- A swivel caster has to hang from the lower edge of an upright steel plate. This part joins the two.
- Caster: top plate 100 x 100 x 5 mm with four 9 mm holes on an 80 mm square. It is changed from below with ordinary tools.
- Upright plate: 20 mm thick, mild steel, with a flat lower edge that runs from the swivel axis at least 54 mm towards the vehicle's middle and 35 mm towards its end. On the front casters its middle lies over the swivel axis. On the rear ones it lies 22 mm to one side. One part must serve both.
- Worst load: 2.5 kN upwards at the caster, in a laden stop.
- Dry, dusty indoor floors.
- 800 a year, four to a vehicle.

The offset rear caster sets the thickness. There the outer pair of screws lies 62 mm from the plate's middle, so 52 mm from its face. Half the load on that pair bends the pad with 1,250 N × 52 mm = 65 N·m. The upright plate ends 35 mm past the swivel axis, so it holds the pad over 52 + 35 = 87 mm of its width. A section 87 mm wide and 10 mm thick has 1,450 mm³, which gives 45 MPa. That is low for S235, which also welds well to the upright plate.

The pad is a 104 mm square with 12 mm corners, so the caster's plate is backed all over with 2 mm to spare on each side. It is laser-cut without holes and welded on. Only then are the four M8 holes drilled and tapped on their 80 mm square, so weld distortion can't shift them. The threads run right through the 10 mm, and the caster unbolts from below without loose nuts.

CAD program (CadQuery, mm):

```python
"""Caster pad."""

import cadquery as cq

CASTER_PLATE = 100
CASTER_HOLES = 80
PAD_T = 10


def square_of(side):
    return [(x * side / 2, y * side / 2) for x in (-1, 1) for y in (-1, 1)]


result = (
    cq.Workplane("XY")
    .rect(CASTER_PLATE + 4, CASTER_PLATE + 4)
    .extrude(PAD_T)
    .edges("|Z")
    .fillet(12)
    .faces(">Z")
    .workplane(origin=(0, 0, PAD_T))
    .pushPoints(square_of(CASTER_HOLES))
    .hole(8)
)
```
